Design the body of a robotic mower's drive wheel. Datum: the hub's inner face on the axle, z outward, mm.

- Hub: steel hexagon, 28 across flats, z 0 to 9, then a 17 mm round boss to z 12. A 24 mm washer is clamped against the boss's end and must hold the wheel on.
- Tread: soft elastomer moulded over this part, 30 wide, 121 radius overall; it needs the outer 14 mm and must not creep sideways.
- Wheel face: a cover of 102 radius that snaps in from outside; its groove, 0.55 deep, lies at z 25.5 to 26.1. A 6 mm peg at radius 66, angle -20°, reaches in to z 11 and sets its angle.

Loads: 108 N on the ground, 5 N m peak torque. Outdoors, wet, 60,000 a year.

The tread decides the material: there are TPE grades that fuse to PP when moulded over it. PP also shrugs off water and is light.

A 3 mm disc on the inner side joins hub and rim, and ten 2 mm ribs stiffen it, leaving the outer side open for the wheel face. The rim is about 4.6 mm thick. A ridge 1.5 mm high round its middle keys the tread sideways, and the mould parts there, where the tread hides the line and the gate.

The hub's hexagon sits in a matching pocket. At 5 N m it presses square to the flats, close to its six corners, where the lever is only about 7 mm, so they share about 700 N. On strips 1 mm wide and 9 mm long that's 13 MPa, and PP yields at about 30. A 3 mm web lies between the hexagon's end and the washer, so the nut holds the wheel without other screws.

A lip inside the rim, about 0.55 mm high, catches the face's groove. It's low enough to strip off the mould's core without a slide, because its underside slopes at 45°, from radius 102.15 at z 25.45 to radius 101.6 at z 26; a square one would lock or shear on the core. The slope holds the face less firmly than a square edge would, but the lip still overlaps it by 0.4 mm, and the face can be pried off to reach the nut.

To strip, the rim must spread by 0.55 mm all round, about 0.5%. It can't do so in the closed mould, where a ring of steel surrounds it from the ridge to its outer end. So the core first carries the wheel at least 15 mm, clear of that ring, and only then is the wheel pushed off the core.

CAD program (build123d, mm):

```python
"""Wheel."""

import math
from functools import cache
from build123d import *

CUT = Mode.SUBTRACT
WALL = 3
RIM_R = 106.5
FACE_R = 102
WHEEL_W = 30
WINDOWS = 5
WINDOW_TURN = -62
HUB_AF = 28
HUB_L = 9


def rounded(corners, grow=0):
    """The outline through corners (x, y, radius), anticlockwise, grown all round."""
    points, edges, ends = [Vector(c[0], c[1]) for c in corners], [], []
    for k, corner in enumerate(corners):
        a, b = (points[k] - points[k - 1]).normalized(), (points[(k + 1) % len(points)] - points[k]).normalized()
        turn = math.atan2(a.cross(b).Z, a.dot(b))
        out = (Vector(a.Y, -a.X) + Vector(b.Y, -b.X)).normalized()
        tip = points[k] + out * (grow / math.cos(turn / 2))
        r = max(corner[2] + math.copysign(1, turn) * grow, 0.3) if corner[2:] else 0
        leg = r * abs(math.tan(turn / 2))
        ends.append((tip - a * leg, tip - out * math.copysign(r / math.cos(turn / 2) - r, turn), tip + b * leg, r))
    for (a, middle, b, r), following in zip(ends, ends[1:] + ends[:1]):
        edges += [Edge.make_three_point_arc(a, middle, b)] if r else []
        edges.append(Edge.make_line(b, following[0]))
    return Face(Wire(edges))


def ring(r, count, start=0, x=0, y=0):
    return [(x + r * math.cos(a), y + r * math.sin(a)) for a in (math.radians(start + 360 * k / count) for k in range(count))]


def shrink(z0, z1, draft):
    return abs(z1 - z0) * math.tan(math.radians(draft))


def prism(corners, z0, z1, draft=0, grow=0, on=Plane.XY):
    """An outline drawn from z0, where it has its size, to z1 with draft."""
    start = on * (Pos(0, 0, z0) * rounded(corners, grow))
    if not draft:
        return Solid.extrude(start, on.z_dir * (z1 - z0))
    return Solid.make_loft([start.outer_wire(), (on * (Pos(0, 0, z1) * rounded(corners, grow - shrink(z0, z1, draft)))).outer_wire()], ruled=True)


def block(corners, z0, z1, draft=0, grow=0, mode=Mode.ADD, on=Plane.XY):
    add(prism(corners, z0, z1, draft, grow, on), mode=mode)


def peg(d, z0, z1, draft=0, x=0, y=0, on=Plane.XY):
    base = on * (Pos(x, y, z0) * Rot(180 * (z1 < z0), 0, 0))
    if not draft:
        return Solid.make_cylinder(d / 2, abs(z1 - z0), Plane(base))
    return Solid.make_cone(d / 2, d / 2 - shrink(z0, z1, draft), abs(z1 - z0), Plane(base))


def bosses(d, z0, z1, draft=0, at=((0, 0),), mode=Mode.ADD, on=Plane.XY):
    add([peg(d, z0, z1, draft, *p[:2], on) for p in at], mode=mode)


def holes(d, z0, z1, draft=0, at=((0, 0),), on=Plane.XY):
    bosses(d, z0, z1, draft, at, CUT, on)


def strip(a, b, width):
    a, b = Vector(*a[:2]), Vector(*b[:2])
    side = (b - a).normalized().cross(Vector(0, 0, 1)) * (width / 2)
    return [(p.X, p.Y) for p in (a + side, b + side, b - side, a - side)]


def ribs(lines, z0, z1, thick=2, on=Plane.XY):
    add([prism(strip(a, b, thick), z0, z1, 0.6, on=on) for a, b in lines])


def section(*points):
    """Half a section (radius, z), to revolve about z."""
    return Plane.XZ * rounded(points)


FACE_PEG = ring(66, 1, WINDOW_TURN + 42)


@cache
def make_wheel():
    w, r = WHEEL_W, RIM_R
    rim = [(r - 0.3, 0), (r, w / 2 - 1.5), (r + 1.5, w / 2 - 1), (r + 1.5, w / 2 + 1), (r, w / 2 + 1.5), (r - 0.3, w), (FACE_R + 0.4, w), (FACE_R + 0.3, w - 3),
           (FACE_R - 0.4, w - 4), (FACE_R + 0.15, w - 4.55), (FACE_R, w - 9), (FACE_R - 0.3, WALL, 1.5)]  # the lip's underside slopes at 45 degrees, so that it strips off the core
    hexagon = lambda af: ring(af / math.sqrt(3), 6)
    with BuildPart() as wheel:
        revolve(section((0, 0), *rim, (0, WALL)), Axis.Z)
        ribs([(a, b) for a, b in zip(ring(16, 2 * WINDOWS, WINDOW_TURN + 6), ring(FACE_R + 1, 2 * WINDOWS, WINDOW_TURN + 6))], 2, HUB_L + WALL)
        block(hexagon(HUB_AF + 7), 1, HUB_L + WALL, 0.6)
        bosses(10, 1, 17, 0.6, FACE_PEG)
        block(hexagon(HUB_AF + 0.25), 0, HUB_L, 0.55, mode=CUT)
        holes(HUB_BOSS + 0.3, HUB_L, HUB_L + WALL)
        holes(6.2, 17, 4, 0.6, FACE_PEG)
    return wheel.part


HUB_BOSS = 17

result = make_wheel()
```
